The frame of a gait trainer hangs on a mounting plate that stands behind it. Spacers at four corners, 200 mm apart across and 288 mm in height, hold the two apart.

What the spacer must do:
- keep a gap of 78 mm between the frame's back plate and the mounting plate, equal at all four corners;
- let an M10 × 100 countersunk screw pass from the mounting plate into a thread in the back plate;
- carry its share of a 50 kg machine that hangs ahead of the plate, and of the drives' reaction: about 800 N along the screw and 125 N across it;
- stay tight for years indoors.

Yearly need: 400.

Four equal lengths matter most here, because a short one would twist the frame as its screw is tightened. The spacer is therefore turned and parted from aluminium bar, then faced to 78 mm.

The bore is 11 mm, clearance for M10. The outside is 30 mm, which leaves a ring of 612 mm². The 800 N load adds only 1.3 MPa; the screw matters more, and a 20 kN preload gives 33 MPa.

The wide end faces also keep the spacer from tipping. The 125 N across it makes about 125 × 39 = 4,900 N mm at each end, small against 20 kN of clamping on a face of 15 mm radius. Small chamfers keep burrs off their outer edges. The bore's edges are drawn sharp, so they must be deburred after facing: a burr there would hold the face off its plate.

The model, in FreeCAD:

```python
"""Mounting spacer."""

import FreeCAD as App
import Part
from FreeCAD import Vector

MOUNT_GAP = 78
CLEAR = {3: 3.4, 4: 4.5, 5: 5.5, 6: 6.6, 8: 9, 10: 11, 14: 14.5}

bore = CLEAR[10]
outside = 30
length = MOUNT_GAP

body = Part.makeCylinder(outside / 2, length)
rims = [e for e in body.Edges if isinstance(e.Curve, Part.Circle)]
body = body.makeChamfer(0.3, rims)

result = body.cut(Part.makeCylinder(bore / 2, length))
Part.show(result)
```
